Each of a cleaning robot's two wheel motors turns its gear train through this part.

- Motor: 2.5 mN m rated, 10 mN m at stall, 5,500 rpm, both directions. Its knurled shaft is 2 mm in diameter and ends 11.6 mm from the mounting face.
- Mating wheel: nylon, 28 teeth, module 0.5, 20 degrees, profile shift -0.3. Its axis is 10.5 mm away and its teeth lie 7.6 to 11.6 mm from the mounting face.
- Ratio: 2:1.
- The housing's cover is 13 mm from the mounting face.
- It must find its own depth on the shaft at assembly, and run quietly in grease.
- Need: 100,000 a year.

A 2:1 ratio on 28 teeth means 14 teeth. At 20 degrees that number is undercut unless the profile is shifted by at least (17 - 14) / 17 = 0.18. A shift of +0.3 clears this and cancels the wheel's -0.3, so the standard centre distance of 10.5 mm holds.

I mould it in acetal, which runs quietly against nylon. The teeth are 4.2 mm long and cover the wheel's full face. At stall they carry 10 / 3.5 = 2.9 N, about 4 MPa at the root.

The bore is 1.97 mm for a press on the knurled shaft, with about 2 mm of wall up to the tooth roots. It is blind: the pinion is pushed on until the shaft's end meets the floor, and that sets its depth. The closing cap is 0.8 mm thick, stays 0.6 mm clear of the cover, and takes the gate in its middle.

CAD program (CadQuery, mm):

```python
"""Motor pinion. Pressed on until the shaft's end meets the floor of its bore."""

import math
import cadquery as cq


def polar(radius, angle):
    return radius * math.cos(math.radians(angle)), radius * math.sin(math.radians(angle))


module, pinion = 0.5, 14
SHIFT = 0.3
BACKLASH = 0.1
FACE = 4
GEAR_W1 = 11.6
MOTOR_SHAFT_D = 2
MOTOR_PRESS = 0.03
LEAD_IN = 0.3


def teeth(module, count, shift):
    """The outline of an involute spur gear of 20 degrees, with a tooth on the x axis."""
    pitch, pressure = module * count / 2, math.radians(20)
    base, tip, root = pitch * math.cos(pressure), pitch + module * (1 + shift), pitch - module * (1.25 - shift)

    def half(radius):
        roll = math.acos(min(base / radius, 1))
        thick = module * (math.pi / 2 + 2 * shift * math.tan(pressure)) - BACKLASH / 2
        return math.degrees(thick / (2 * pitch) + math.tan(pressure) - pressure - math.tan(roll) + roll)

    start, step = max(base, root), 360 / count
    middle = (start + tip) / 2
    outline = cq.Workplane("XY").moveTo(*polar(root, -half(root)))
    for k in range(count):
        axis = k * step
        if start > root:
            outline = outline.lineTo(*polar(start, axis - half(start)))
        outline = (
            outline
            .threePointArc(polar(middle, axis - half(middle)), polar(tip, axis - half(tip)))
            .threePointArc(polar(tip, axis), polar(tip, axis + half(tip)))
            .threePointArc(polar(middle, axis + half(middle)), polar(start, axis + half(start)))
        )
        if start > root:
            outline = outline.lineTo(*polar(root, axis + half(root)))
        outline = outline.threePointArc(polar(root, axis + step / 2), polar(root, axis + step - half(root)))
    return outline.close()


PINION_CAP = 0.8

mouth = GEAR_W1 - FACE - 0.2
gear = teeth(module, pinion, SHIFT).extrude(GEAR_W1 - mouth).translate((0, 0, mouth))
cap = cq.Workplane("XY", origin=(0, 0, GEAR_W1)).circle(4.4 / 2).extrude(PINION_CAP, taper=5)
bore = (
    cq.Workplane("XY", origin=(0, 0, mouth))
    .circle((MOTOR_SHAFT_D - MOTOR_PRESS) / 2)
    .extrude(GEAR_W1 - mouth)
)
# The chamfer at the mouth of the bore.
lead_in = (
    cq.Workplane("XY", origin=(0, 0, mouth))
    .circle(MOTOR_SHAFT_D / 2 + LEAD_IN)
    .extrude(LEAD_IN + 0.1, taper=45)
)

result = gear.union(cap).cut(bore).cut(lead_in)
```
